- Watertight wall between battery and jet bays. Forward face at x = -554, bow negative; y to starboard; z up.
- ASA skins, which vary by about a millimetre: bottom inside at z = 3 on the keel, chine at y = ±380, hull flange up to z = 100, then the deck skirt outside it. Deck underside z = 230, falling aft.
- Webs 8 thick pass through at y = ±150, whole from z = 21 to 42.
- Fittings at (y, z): M16 glands (89, 164), (124, 108); M25 glands (-100, 92), (-165, 175); G3/4 union (226, 71); M12 vent (0, 203).
- M4 screws: motor controller, 0.42 kg, (±67, 148); shunt (172, 113), (172, 197).
- Load: one bay flooded to the deck, 2.2 kPa at the foot.
- 40 a year.

Everything here lies in one plane, so the wall is a single plate, cut on a router: a laser would melt ASA and drive hydrogen cyanide out of it. ASA bonds to skins of the same plastic, and 4 mm is enough: the bead lets the edges turn, so across its height of 223 the full 2.2 kPa gives 3 x 0.0022 x 223² / (4 x 4²) = 5.1 MPa, and ASA bears about 40.

The outline stands 1.5 inside the skins, and a bead of adhesive takes up their scatter. It is drawn for the after face, where the falling deck is lowest, so the plate never touches. Just above the hull's flange the edge slants out to the deck skirt, which keeps that bead thin.

Two slots of 8.2 run from the foot up to z = 42 and drop over the webs. Their upper corners are filed square after the router, and adhesive fills the play round the webs, which would leak otherwise. The gland holes have 0.4 of play, and the screws pass 4.5 holes, which are filled with sealant. All the openings are cut with the outline, so their places need no marking out.

The model, in FreeCAD:

```python
"""Aft bulkhead, drawn flat: the solid's x is the boat's y, its y is the boat's z, and its z runs aft from the forward face."""

import math
import FreeCAD as App
import Part
from FreeCAD import Vector

LENGTH = 2200
SKIN = 3
BED = 1.5  # plates stand this far off the formed skins, on a bead of adhesive that takes up the forming's scatter
LAP_GAP = 0.8  # from the top of the hull's flange to the deck's skirt; their drafts open it downward, and a bead fills it
HALF_BEAM, SHOULDER_X, STEM_HALF = 388, -800, 8  # parallel aft of the shoulder, a parabola ahead of it
CHINE_Z, CHINE_RISE_X, CHINE_STEM_Z = 72, -960, 155
TUMBLEHOME, FLANGE_DRAFT = 1.5, 1.2
DECK_LINE = [(-LENGTH, 200), (-1570, 233), (SHOULDER_X, 247), (-108, 207), (0, 157)]  # crown height at each knuckle
CROWN, BEVEL, SHEER_R = 0.6, 2.5, 9  # the flat crown's share of the beam; the side decks fall away from it
KEEL_LINE = [(-2180, 66, 9), (-2140, 34, 9), (-2100, 15, 9), (-2040, -1, 9), (-1880, -17, 9), (-1700, -27, 9), (-1450, -35, 9), (-1200, -33, 12), (-900, -17, 50), (-660, -1, 91), (-620, 0, 94)]  # x, z, half width of the keel flat
BILGE_R, CHINE_DROP = 9, 4
STRAKE_AT, STRAKE_W = 0.5, 0.05  # shares of the bottom's width
STRAKE_LINE = [(-2180, 0.1), (-1750, 0.1), (-1400, 0.9), (-620, 0.9)]  # how level the strake's underside lies
FLANGE_AFT_Z, FLANGE_STEM_Z = 100, 180  # top of the hull's bonding flange
NOSE_X = -2155  # the skins end inside the fender
HULL_SEAM_X = -570
WEB_STEP = (1.5, 5.5)  # over the flange's top, plates slant out to the deck's skirt between these heights


def blend(rows, x, column=1):
    """The value at x on a fair curve that runs through the rows and never overshoots them."""
    x = min(max(x, rows[0][0]), rows[-1][0])
    rates = [(b[column] - a[column]) / (b[0] - a[0]) for a, b in zip(rows, rows[1:])]
    slopes = [rates[0], *(2 * p * q / (p + q) if p * q > 0 else 0 for p, q in zip(rates, rates[1:])), 0]
    k = max(i for i, row in enumerate(rows[:-1]) if row[0] <= x)
    h = rows[k + 1][0] - rows[k][0]
    t = (x - rows[k][0]) / h
    return (1 + 2 * t) * (1 - t) ** 2 * rows[k][column] + t * (1 - t) ** 2 * h * slopes[k] + t * t * (3 - 2 * t) * rows[k + 1][column] + t * t * (t - 1) * h * slopes[k + 1]


def tan(degrees):
    return math.tan(math.radians(degrees))


def side_y(x, z, inset=0.0):
    """Half breadth of the topsides, or of a face that lies inset inside them."""
    u = max(SHOULDER_X - x, 0) / (LENGTH + SHOULDER_X)
    taper = 2 * (HALF_BEAM - STEM_HALF) * u / (LENGTH + SHOULDER_X)
    return round(HALF_BEAM - (HALF_BEAM - STEM_HALF) * u * u - inset * math.hypot(1, taper), 4) - (z - CHINE_Z) * tan(TUMBLEHOME)


def chine_z(x):
    return CHINE_Z + (CHINE_STEM_Z - CHINE_Z) * max(CHINE_RISE_X - x, 0) / (LENGTH + CHINE_RISE_X)


FLANGE_SLOPE = (FLANGE_STEM_Z - FLANGE_AFT_Z) / (HULL_SEAM_X - NOSE_X)


def flange_z(x):
    return FLANGE_AFT_Z + FLANGE_SLOPE * max(HULL_SEAM_X - x, 0)


def deck_slope(panel):
    (xa, za), (xb, zb) = DECK_LINE[panel], DECK_LINE[panel + 1]
    return (zb - za) / (xb - xa)


def deck_panel(x):
    return max(k for k in range(len(DECK_LINE) - 1) if k == 0 or DECK_LINE[k][0] <= x)


def deck_z(x, inset=0.0):
    panel = deck_panel(x)
    return DECK_LINE[panel][1] + deck_slope(panel) * (x - DECK_LINE[panel][0]) - inset * math.hypot(1, deck_slope(panel))


def deck_points(x, inset, foot=CHINE_Z - 30):
    """Half a section of the deck moulding as (y, z, corner radius), from the foot of the topside to the crown."""
    top, edge = deck_z(x, inset), CROWN * side_y(x, CHINE_Z)
    sheer = top - (side_y(x, top, inset) - edge) * tan(BEVEL)
    return [(side_y(x, foot, inset), foot, 0), (side_y(x, sheer, inset), sheer, SHEER_R - inset), (edge, top, 0)]


def hull_lines(x):
    """Half a section of the bottom's outside as (y, z): keel flat, strake, chine and the flange, run on 30 above its top."""
    keel_z, keel_y = blend(KEEL_LINE, x), blend(KEEL_LINE, x, 2)
    top, chine = flange_z(x), chine_z(x) - CHINE_DROP
    top_y = side_y(x, top, SKIN + LAP_GAP)
    chine_y = top_y - (top - chine) * tan(FLANGE_DRAFT)
    run, rise = chine_y - keel_y, chine - keel_z
    outer = (keel_y + run * (STRAKE_AT + STRAKE_W), keel_z + rise * (STRAKE_AT + STRAKE_W / 2))
    inner = (keel_y + run * STRAKE_AT, outer[1] - rise * STRAKE_W * (1 - blend(STRAKE_LINE, x)))
    return [(0, keel_z), (keel_y, keel_z), inner, outer, (chine_y, chine), (top_y + 30 * tan(FLANGE_DRAFT), top + 30)]


def hull_points(x, inset):
    """The same as (y, z, corner radius), moved inward by inset square to the skin."""
    here, aft, fore = hull_lines(x), hull_lines(x + 2), hull_lines(x - 2)
    normals = [Vector(a[1] - b[1], b[0] - a[0], 0).normalize() for a, b in zip(here, here[1:])]
    out = []
    for k in range(1, len(here)):
        lean = (Vector(*aft[k]) - Vector(*fore[k])) * 0.25
        m, n = normals[k - 1], normals[min(k, len(normals) - 1)]
        dm, dn = (inset * math.hypot(1, lean.dot(v)) for v in (m, n))
        if k in (1, 4):
            det = m.x * n.y - m.y * n.x
            shift = Vector((dm * n.y - dn * m.y) / det, (dn * m.x - dm * n.x) / det, 0)
        else:
            shift = (m + n) * ((dm + dn) / 2 / (1 + m.dot(n)))
        out.append((here[k][0] + shift.x, here[k][1] + shift.y, max(BILGE_R - inset, 2) if k in (1, 4) else 0))
    return out


def outline(points):
    """A closed wire through (u, v, corner radius)."""
    corners = []
    for before, (u, v, radius), after in zip(points[-1:] + points[:-1], points, points[1:] + points[:1]):
        p = Vector(u, v, 0)
        if radius > 0:
            a = (Vector(before[0], before[1], 0) - p).normalize()
            b = (Vector(after[0], after[1], 0) - p).normalize()
            half = math.acos(max(-1, min(1, a.dot(b)))) / 2
            middle = (a + b).normalize() * (radius / math.sin(half) - radius)
            corners.append([p + a * (radius / math.tan(half)), p + middle, p + b * (radius / math.tan(half))])
        else:
            corners.append([p])
    edges = []
    for corner, following in zip(corners, corners[1:] + corners[:1]):
        if len(corner) == 3:
            edges.append(Part.Arc(*corner).toShape())
        edges.append(Part.LineSegment(corner[-1], following[0]).toShape())
    return Part.Wire(edges)


def both_sides(half):
    return half + [(-y, z, r) for y, z, r in reversed(half)]


CLEAR = {2: 2.4, 3: 3.4, 4: 4.5, 5: 5.5, 6: 6.6, 8: 9}  # ISO 273 clearance holes
VENT_HOLE = 12.5
BILGE_HOLE = 27
WEB_T = 4
AFT_BULKHEAD_X = -554
BULKHEAD_VENT = (0, 203)  # y, z of a membrane vent, through which the jet bay breathes into the battery bay
STRINGER_Y = 150
STRINGER_T = 8
HALVING_Z = 42
SLOT_PLAY = 0.2
POWER_GLANDS, LOOM_GLAND, COAX_GLAND = [(89, 164), (124, 108)], (-100, 92), (-165, 175)
SMALL_GLAND, LARGE_GLAND, GLAND_PLAY = 16, 25, 0.4
BILGE_UNION_AT = (226, 71)
ESC_SIZE, ESC_Z = (120, 60, 34), 148
SHUNT_AT, SHUNT_SIZE = (172, 155), (70, 26, 24)  # upright on the aft bulkhead's forward face
EAR_HOLE = 7


def flange_y(x, z, inset):
    """Half breadth of the hull's flange, or of a face that lies inset inside it."""
    *_, chine, head = hull_points(x, inset)
    return chine[0] + (head[0] - chine[0]) * (z - chine[1]) / (head[1] - chine[1])


def web_points(x, gap=BED):
    """Half the outline of a plate that stands inside both skins."""
    low, high = (flange_z(x) + z for z in WEB_STEP)
    return [*hull_points(x, SKIN + gap)[:-1], (flange_y(x, low, SKIN + gap), low, 0), *deck_points(x, SKIN + gap, foot=high)]


def web(x, holes):
    plate = Part.Face(outline(both_sides(web_points(x)))).extrude(Vector(0, 0, WEB_T))
    return plate.cut([Part.makeCylinder(d / 2, WEB_T + 2, Vector(y, z, -1)) for (y, z), d in holes])


ESC_BOLTS = [(side * (ESC_SIZE[0] / 2 + EAR_HOLE), ESC_Z) for side in (-1, 1)]
SHUNT_BOLTS = [(SHUNT_AT[0], SHUNT_AT[1] + side * (SHUNT_SIZE[0] / 2 + EAR_HOLE)) for side in (-1, 1)]

holes = [*((at, SMALL_GLAND + GLAND_PLAY) for at in POWER_GLANDS), *((at, LARGE_GLAND + GLAND_PLAY) for at in (LOOM_GLAND, COAX_GLAND)), (BILGE_UNION_AT, BILGE_HOLE)]
holes += [(BULKHEAD_VENT, VENT_HOLE), *((at, CLEAR[4]) for at in ESC_BOLTS + SHUNT_BOLTS)]
slot_w = STRINGER_T + SLOT_PLAY
slots = [Part.makeBox(slot_w, HALVING_Z, WEB_T + 2, Vector(y - slot_w / 2, 0, -1)) for y in (-STRINGER_Y, STRINGER_Y)]
bulkhead = web(AFT_BULKHEAD_X + WEB_T, holes).cut(slots)

result = bulkhead
Part.show(result)
```
